This shaft takes torque from the first wheel of a reducer and passes it to the output wheel. Stations are measured from the front face of its front bearing.

- Front bearing: 12 mm bore, at 0 to 10.
- Rear bearing: 15 mm bore, at 81.5 to 92.5.
- First wheel: 14 mm bore, 5 mm keyway, hub at 92.5 to 113.5 against the rear bearing. It goes on from behind and takes a 5 x 5 x 16 key and a DIN 471 circlip for 14 mm.
- Output wheel: 53 teeth, module 1.25, 20° pressure angle, 15° left-hand helix, shift -0.3, at 41.5 to 57.5. Its axis is 44 mm away and it must turn 3.53 times slower.
- Load: 7.3 N m at 482 rpm; 755 N tangential at the output wheel, 225 N at the first wheel; double at starts.
- Runs partly in oil.
- Quantity: 5,000 a year.

A ratio of 3.53 against 53 teeth gives 15 teeth, with a root diameter of only 17 mm. A loose pinion on a 12 mm shaft with a 4 mm keyway would keep 0.5 mm of steel over the keyway's corners, so the teeth are cut into the shaft itself. They are 18 mm wide and overlap the wheel by 1 mm at each end.

The shaft on both sides of the teeth is 16.5 mm, just under the root, so the hob runs out freely. Its front end is the shoulder for the 12 mm bearing. A 20 mm collar backs the 15 mm one. From there the diameters only step down to the rear, 15 then 14 mm, so bearing and wheel slide on in order.

The part is turned from 16MnCr5 between centres, then the keyway is milled and the teeth are hobbed and shaved. After case-hardening the seats are ground, and reliefs 1.1 mm wide let the grinding wheel reach each shoulder.

CAD program (CadQuery, mm):

```python
"""Pinion shaft, along z from the front face of its front bearing; the stations in the constants are 6.5 mm higher."""

import math
import cadquery as cq

GRIP = 0.02
K6 = 0.01  # bearing seats lie this much over their nominal size
EDGE = 0.5
BEARINGS = {6005: (25, 47, 12), 6004: (20, 42, 12), 6201: (12, 32, 10), 6202: (15, 35, 11)}  # ISO 15: bore, outside, width
SHAFT_CLIPS = {11: (10.5, 1, 1.8, 3.3, 3.3), 12: (11.5, 1, 1.8, 3.3, 3.3), 14: (13.4, 1, 2.1, 3.5, 3.3), 15: (14.3, 1, 2.2, 3.6, 3.3)}  # DIN 471: groove, thickness, back, lug, gap
KEYS = {4: (2.5, 1.8), 5: (3, 2.3), 6: (3.5, 2.8)}  # DIN 6885: depth in shaft and in hub
LEDGE_X = 94
PLATE_T = 8
PLATE_LIP = 3
HELIX, PRESSURE, BACKLASH = 15, 20, 0.08  # each gear's teeth are thinned by the backlash
FIRST_WHEEL_X, FIRST_WHEEL_WIDTH = 108, 12
MODULE, TEETH, SHIFT, HAND = 1.25, 15, 0.3, 1
PINION_X, PINION_WIDTH = 47, 18
LOW_BEARING_X = 6.5
SEAT_X = LEDGE_X + PLATE_T - PLATE_LIP  # the rear bearing ends here
HUB_BORE = 14
HUB_END = FIRST_WHEEL_X + FIRST_WHEEL_WIDTH
START = LOW_BEARING_X
STEPS = [
    (12 + K6, LOW_BEARING_X + BEARINGS[6201][2], True),
    (16.5, 82, False),
    (20, SEAT_X - BEARINGS[6202][2], False),
    (15 + K6, SEAT_X - EDGE, True),
    (HUB_BORE + GRIP, HUB_END + 3, True),
]
GROOVES = [(14, HUB_END)]
KEYWAYS = [(5, 16, 110, 14)]
RELIEF_W = 1.1
RELIEF_DEPTH = 0.2
CENTRE_D = 4


def tan(degrees):
    return math.tan(math.radians(degrees))


def polar(radius, degrees):
    return radius * math.cos(math.radians(degrees)), radius * math.sin(math.radians(degrees))


def tube(bore, outside, start, end):
    return cq.Workplane("XY", origin=(0, 0, start)).circle(outside / 2).circle(bore / 2).extrude(end - start)


def toothed():
    """Helical involute teeth from z = 0, where one of them points along x."""
    pitch = MODULE * TEETH / 2 / math.cos(math.radians(HELIX))
    tip, step = pitch + MODULE * (1 + SHIFT), 360 / TEETH
    root, transverse = tip - 2.25 * MODULE, math.atan(tan(PRESSURE) / math.cos(math.radians(HELIX)))
    base = pitch * math.cos(transverse)
    at_base = (math.pi / 2 + 2 * SHIFT * tan(PRESSURE)) / TEETH - BACKLASH / 2 / pitch + math.tan(transverse) - transverse

    def half_tooth(radius):
        roll = math.acos(min(base / radius, 1))
        return math.degrees(at_base - math.tan(roll) + roll + (0.2 * MODULE / root if radius == root else 0))

    radii = [root, *[root + share * (tip - root) for share in (0.12, 0.3, 0.5, 0.75)], tip]
    section = cq.Workplane("XY")
    for middle in (i * step for i in range(TEETH)):
        rising, falling = ([polar(r, middle + side * half_tooth(r)) for r in radii] for side in (-1, 1))
        section = (
            section.spline(rising)
            .threePointArc(polar(tip, middle), falling[-1])
            .spline(falling[::-1])
            .threePointArc(polar(root, middle + step / 2), polar(root, middle + step - half_tooth(root)))
        )
    twist = math.degrees(HAND * PINION_WIDTH * tan(HELIX) / pitch)
    return section.close().twistExtrude(PINION_WIDTH, twist)


def corner(step, at_end):
    """What is taken off an outer corner; a low step is all lead-in."""
    return max(step, 0) if step < 1.2 else EDGE * (1 + at_end)


def shaft_profile():
    """(r, z) from end to end."""
    radii = [d / 2 for d, _, _ in STEPS]
    ends = [0, *[end - START for _, end, _ in STEPS]]
    points = []
    for before, r, after, start, end in zip([0, *radii], radii, [*radii[1:], 0], ends, ends[1:]):
        rise, fall = (corner(r - other, not other) for other in (before, after))
        points += [(r - rise, start), (r, start + rise), (r, end - fall), (r - fall, end)]
    return list(dict.fromkeys((round(r, 3), round(z, 3)) for r, z in points))


def shaft_grooves():
    """(floor diameter, z) of the circlip grooves, and of the reliefs where a ground seat meets its shoulder."""
    grooves = [(SHAFT_CLIPS[size][0], x) for size, x in GROOVES]
    for (d1, x, ground1), (d2, _, ground2) in zip(STEPS, STEPS[1:]):
        if d1 < d2 and ground1 or d2 < d1 and ground2:
            grooves.append((round(min(d1, d2)) - 2 * RELIEF_DEPTH, x - RELIEF_W * (d1 < d2)))
    return [(d, x - START) for d, x in grooves]


def stepped():
    profile = shaft_profile()
    length = profile[-1][1]
    centre_depth = CENTRE_D / 2 / tan(30)
    body = (
        cq.Workplane("XZ")
        .polyline([(0, centre_depth), (CENTRE_D / 2, 0), *profile, (CENTRE_D / 2, length), (0, length - centre_depth)])
        .close()
        .revolve(360, (0, 0, 0), (0, 1, 0))
    )
    for d, z in shaft_grooves():
        body = body.cut(tube(d, 40, z, z + RELIEF_W))
    for width, span, middle, d in KEYWAYS:
        keyway = (
            cq.Workplane("YZ", origin=(d / 2 - KEYS[width][0], 0, middle - START))
            .slot2D(span, width, 90)
            .extrude(d / 2)
        )
        body = body.cut(keyway)
    return body


result = stepped().union(toothed().translate((0, 0, PINION_X - START)))
```
